This panel closes the back of a 2U high-voltage supply and carries its rear units. Positions are (x, z) in mm: x from the centreline, rightward from behind; z from the underside.

Sides: inner faces x ±209; M3 at z 25.05 and 63.05, 6.5 inward of the panel's outer face.
Covers: inner faces z 1.2 and 86.9; M3 at x -150, -8.2, 150, 9.5 inward.
Fans, 80 square: (-82.7, 44.05), (66.3, 44.05); opening 76, M3.5 on 71.5 square.
Output socket, 38.1 diameter: (-2.3, 56.7); M3.5 on 35 square.
Transformer, 1.3 kg: (-172, 44.05); M5 on 55×51.
Snap-in inlet: (152.3, 27.3); cut-out 55.4×27.8.
DE-9, wide side up: (158.6, 63); cut-out 21.7×11.4, 4-40 posts 25 apart, M3 board screws 73 apart.
Snap-in interlock: (-29.8, 17.6); cut-outs 16×6 and, 0.5 higher, 10.6×11.6.
M5 earth stud: (194, 41).

Earth path: 0.1 ohm. Indoor air. 300 a year.

The back has to hold seven units and an earth stud, and tie the sides and covers together. I fold it from 1.5 mm 5052-H32 aluminium, cut and bent, which needs no blanking dies at 300 a year. A conductive conversion coat lets the seams carry earth current.

A 13 mm flange at each end takes press-in nuts for the sides' screws. The transformer's outer screws are 209 - 172 - 27.5 = 9.5 mm from the side, so two of its four screws hold beside a bent corner, not on open sheet.

Six tabs, 44 mm wide, meet the covers. They stand beside and between the fans, because an 80 mm frame leaves only 2.85 mm to each cover, and a tab with its nut needs 3 mm. Between the tabs the panel stops 0.5 mm short of the covers.

The 4-40 posts share one 28.2 x 3.2 mm slot across the D-shaped cut-out. Separate holes would leave slivers about 1 mm wide.

CAD program (CadQuery, mm):

```python
"""Rear panel."""

import math

import cadquery as cq

UP = (0, 0, 1)
DOWN = (0, 0, -1)
FRONT = (0, 1, 0)
HANDS = (-1, 1)
M3_CLEAR = 3.4
M35_CLEAR = 3.9
M5_CLEAR = 5.5
M5_STUD = 5
M3_CLINCH = 4.2
WIDTH = 425
HEIGHT = 88.1
MID = HEIGHT / 2
COVER_T = 1.2
SIDE_T = 2
REAR_T = 1.5
COVER_PLAY = 0.3
SIDE_X = WIDTH / 2 - COVER_T - COVER_PLAY
INNER_X = SIDE_X - SIDE_T
CORNER_Y, CORNER_Z, REAR_FLANGE = 6.5, (MID - 19, MID + 19), 13
FAN_X = (-82.7, 66.3)
FAN_SCREWS = 71.5
FAN_OPENING = 76
SOCKET = (-2.3, 56.7)
SOCKET_D = 38.1
SOCKET_SCREWS = 35
INTERLOCK = (-29.8, 17.6)
INTERLOCK_CUT, INTERLOCK_EARS = (10.6, 11.6), (16, 6)
INLET = (152.3, 27.3)
INLET_BODY = (55, 27.4)
DSUB = (158.6, 63)
DSUB_POSTS = 25
DSUB_CUT = (21.7, 11.4)
POST_CLEAR = 3.2
EARTH = (194, 41)
MAINS_X = -172
MAINS_SCREWS = (55, 51)
TAB_X, TAB_WIDTH, TAB_LEG, TAB_SCREW_Y, TAB_RELIEF = (-150, sum(FAN_X) / 2, 150), 44, 16, 9.5, 3.2
TAB_HOLES, TAB_FACES = [(x, TAB_SCREW_Y) for x in TAB_X], ((COVER_T, DOWN), (HEIGHT - COVER_T, UP))


def corners(w, h, x=0, y=0):
    return [(x + i * w / 2, y + j * h / 2) for j in HANDS for i in HANDS]


INTERFACE_HOLES = [(-36.5, 0), (36.5, 0)]


def flange(corner, out, rise, width, leg, t):
    """A flange bent through 90 degrees; corner is the middle of its sharp outside edge."""
    c = math.sqrt(0.5)
    normal = cq.Vector(*out).cross(cq.Vector(*rise))
    return (
        cq.Workplane(cq.Plane(corner, out, normal))
        .moveTo(-2 * t, 0)
        .threePointArc((-2 * t * (1 - c), 2 * t * (1 - c)), (0, 2 * t))
        .lineTo(0, leg)
        .lineTo(-t, leg)
        .lineTo(-t, 2 * t)
        .threePointArc((-t * (2 - c), t * (2 - c)), (-2 * t, t))
        .close()
        .extrude(width / 2, both=True)
    )


FAN_HOLES = [p for x in FAN_X for p in corners(FAN_SCREWS, FAN_SCREWS, x, MID)]
SOCKET_HOLES = corners(SOCKET_SCREWS, SOCKET_SCREWS, *SOCKET)
MAINS_HOLES = corners(*MAINS_SCREWS, MAINS_X, MID)
DSUB_HOLES = [(DSUB[0] + x, DSUB[1]) for x, _ in INTERFACE_HOLES]

t, tall = REAR_T, HEIGHT - 2 * COVER_T - 1
panel = cq.Workplane("XZ").moveTo(0, MID).rect(2 * INNER_X - 4 * t, tall).extrude(-t)
for places, d in (([(x, MID) for x in FAN_X], FAN_OPENING), ([SOCKET], SOCKET_D + 0.4), (DSUB_HOLES, M3_CLEAR),
                  (FAN_HOLES + SOCKET_HOLES, M35_CLEAR), (MAINS_HOLES, M5_CLEAR), ([EARTH], M5_STUD)):
    panel = panel.pushPoints(places).circle(d / 2).cutBlind(-t)

dsub_w, dsub_h = DSUB_CUT[0] / 2, DSUB_CUT[1] / 2
dsub_low = dsub_w - DSUB_CUT[1] / math.tan(math.radians(80))
dsub_outline = [(-dsub_w, dsub_h), (-dsub_low, -dsub_h), (dsub_low, -dsub_h), (dsub_w, dsub_h)]
panel = (
    panel
    .pushPoints([INLET]).rect(INLET_BODY[0] + 0.4, INLET_BODY[1] + 0.4).cutBlind(-t)
    .polyline([(DSUB[0] + x, DSUB[1] + z) for x, z in dsub_outline]).close().cutBlind(-t)
    .pushPoints([DSUB]).rect(DSUB_POSTS + POST_CLEAR, POST_CLEAR).cutBlind(-t)
    .pushPoints([INTERLOCK]).rect(*INTERLOCK_EARS).cutBlind(-t)
    .pushPoints([(INTERLOCK[0], INTERLOCK[1] + 0.5)]).rect(*INTERLOCK_CUT).cutBlind(-t)
    .pushPoints([(x, z) for x in TAB_X for z, _ in TAB_FACES])
    .rect(TAB_WIDTH + 2 * TAB_RELIEF, 5 * t).cutBlind(-t)
)

for z, out in TAB_FACES:
    for x in TAB_X:
        root = cq.Workplane("XY", origin=(x, t / 2, z - 2.5 * t * out[2])).box(TAB_WIDTH, t, t)
        panel = panel.union(root).union(flange((x, 0, z), out, FRONT, TAB_WIDTH, TAB_LEG, t))
    panel = panel.cut(
        cq.Workplane("XY", origin=(0, 0, z)).pushPoints(TAB_HOLES).circle(M3_CLINCH / 2).extrude(-t * out[2])
    )
for s in HANDS:
    panel = panel.union(flange((s * INNER_X, 0, MID), (s, 0, 0), FRONT, tall, REAR_FLANGE, t))
    panel = panel.cut(
        cq.Workplane("YZ", origin=(s * INNER_X, 0, 0))
        .pushPoints([(CORNER_Y, z) for z in CORNER_Z])
        .circle(M3_CLINCH / 2)
        .extrude(-s * t)
    )

result = panel
```
